Inboard side plate of a rubber-track unit; a like plate stands outboard. Datum: sprocket axis; (aft, up) in mm.

- Drive: 160 mm pilot, eight M12 on a 190 mm circle, the first at 22.5°; peak 1,700 N m.
- Fixed axles and bars with 19.9 mm pilots, M12 bolts: seven at 267.5 pitch from (116, −313); (470, 112.4), (910, 102.7), (1084.6, −29), (1008.3, −198.7).
- Worst axle load: 16 kN, shared by both plates.
- M16 chassis bolts: (250 and 690, −169 and 61), (1060, 61), (1210 and 1410, −174).
- Two 50 mm bosses are welded on at (−111, 77) and (−100, −91).
- Idler bolts with 30 mm washers cross the plate's plane at (1301, 94) and slide 50 up-aft or 40 down-forward at 45°.
- Stay inside the track: radius 187 round the sprocket, 64 round rollers and idler.
- Mud; 120 a year.

The axles decide this plate. If bolts carried the load in clearance holes, the rollers would shift. So each pilot stands in a 20 mm hole, reamed in a jig, and the bolts only clamp.

Half of 16 kN on a pilot 19.9 mm across, which bears over about 6.4 mm of the plate, presses with 63 MPa. That is low for S235, so I use plate 7.9 mm thick, laser cut.

At the drive, 1,700 N m on a radius of 95 mm gives 2.2 kN for each of eight bolts, in 13.5 mm holes. The 160.5 mm bore centres the motor. Seven 17.5 mm holes take the chassis bolts.

The outline keeps inside the track everywhere. Its head spreads round the drive to carry the two front bosses. Behind the upper rollers it drops away, because the idler's bolt heads pass through there. Corners are rounded to 12 mm. The reamed holes and clamped faces stay free of powder coat, which would creep under the bolts.

The part in FreeCAD (millimetres):

```python
"""Inner track plate. Its x runs aft and its y up (y and z in the names below); the origin lies on the ground, 730 aft of the sprocket axis and 419 below it."""

import math
import FreeCAD as App
import Part
from FreeCAD import Vector

HEAVY = 7.94
CLEAR = {3: 3.4, 4: 4.5, 5: 5.5, 6: 6.6, 8: 9, 10: 11, 12: 13.5, 16: 17.5, 20: 22}
TRACK_PITCH = 72
CARCASS, CORD, TREAD = 22, 8, 20  # the cords lie CORD outside the running face
SPROCKET_AT = (-730, 419)
SPROCKET_TEETH = 17
SPROCKET_R = SPROCKET_TEETH * TRACK_PITCH / (2 * math.pi) - CORD
ROLLER_D = 130
BOTTOM_Y, BOTTOM_PITCH, BOTTOM_COUNT, TOP_Y, IDLER_AT = -614, 267.5, 7, (-260, 180), (571, 513)
ROLLER_R = ROLLER_D / 2 - 1  # a roller sinks 1 into the rubber
AXLE_Z = TREAD + CARCASS + ROLLER_R
PILOT_D = 20
PLATE_REAR = [(410, 548), (428, 292), (720, 292), (755, 218), (935, 200), (1022, 158), (1050, 116), (1034, 88), (-658, 88)]
PLATE_HEAD = [(-862, 308), (-895, 410), (-868, 522), (-770, 575)]
BOSSES_AT = [(y, z) for y in (-480, -40) for z in (250, 480)] + [(330, 480), (480, 245), (680, 245)]
SLIDE_ANGLE = 45
LET_OUT = 40
JACK_AT = 88
JACK_BAR = (50, 25)
SEAT_BAR = 40
STAY_AT = (240, -66)
RECOIL_SPRING, SPRING_CAP = (16, 98, 6.5, 225, 195), (8, 64, 10)  # wire, outside, coils, free, fitted: 5.6 kN, over the 5.2 of the rated track pull, rising to 10; a cap's rim, its spigot across and high
THIN_NUT = 10
DRIVE_PILOT = 160
DRIVE_CIRCLE = 190
DRIVE_BOLTS = 8


def plate(outline, thickness, holes, radius):
    """A flat plate on z = 0. holes: (x, y, diameter)."""
    points = [Vector(x, y, 0) for x, y in outline]
    blank = Part.Face(Part.makePolygon(points + points[:1]))
    piece = blank.extrude(Vector(0, 0, thickness))
    corners = [e for e in piece.Edges if e.BoundBox.ZLength > thickness / 2]
    piece = piece.makeFillet(radius, corners)
    return piece.cut([Part.makeCylinder(d / 2, thickness + 2, Vector(x, y, -1)) for x, y, d in holes])


def ring(count, d, start=0):
    return [(d / 2 * math.cos(a), d / 2 * math.sin(a)) for a in (math.radians(start + 360 * k / count) for k in range(count))]


def tangent(a, b):
    """The bearing (radians) of the normal to the outer tangent from circle a to circle b, going anticlockwise in (y, z)."""
    return math.atan2(b[1] - a[1], b[0] - a[0]) - math.acos((a[2] - b[2]) / math.dist(a[:2], b[:2]))


BOTTOM = [(BOTTOM_Y + k * BOTTOM_PITCH, AXLE_Z) for k in range(BOTTOM_COUNT)]
LOOP = [(*SPROCKET_AT, SPROCKET_R), (*BOTTOM[0], ROLLER_R), (*BOTTOM[-1], ROLLER_R), (*IDLER_AT, ROLLER_R)]
NORMALS = [tangent(a, b) % (2 * math.pi) for a, b in zip(LOOP, LOOP[1:] + LOOP[:1])]
TOP = [(y, IDLER_AT[1] - (y - IDLER_AT[0]) / math.tan(NORMALS[3])) for y in TOP_Y]
SPRING_AT = JACK_AT + JACK_BAR[1] + SPRING_CAP[0]
CAGE_END = SPRING_AT + RECOIL_SPRING[4] + SPRING_CAP[0]
SEAT_AT = (CAGE_END + 3 * THIN_NUT + LET_OUT + SEAT_BAR / 2, 0)
SLIDE_WAY = (0, -math.cos(math.radians(SLIDE_ANGLE)), -math.sin(math.radians(SLIDE_ANGLE)))
GUIDES = [(IDLER_AT[0] + down * SLIDE_WAY[1] - across * SLIDE_WAY[2], IDLER_AT[1] + down * SLIDE_WAY[2] + across * SLIDE_WAY[1]) for down, across in (STAY_AT, SEAT_AT)]
AXLE_HOLES = [(*p, PILOT_D) for p in BOTTOM + TOP + GUIDES]

drive = [(SPROCKET_AT[0] + y, SPROCKET_AT[1] + z, CLEAR[12]) for y, z in ring(DRIVE_BOLTS, DRIVE_CIRCLE, 22.5)] + [(*SPROCKET_AT, DRIVE_PILOT + 0.5)]

result = plate(PLATE_REAR + PLATE_HEAD, HEAVY, AXLE_HOLES + drive + [(*p, CLEAR[16]) for p in BOSSES_AT], 12)
Part.show(result)
```
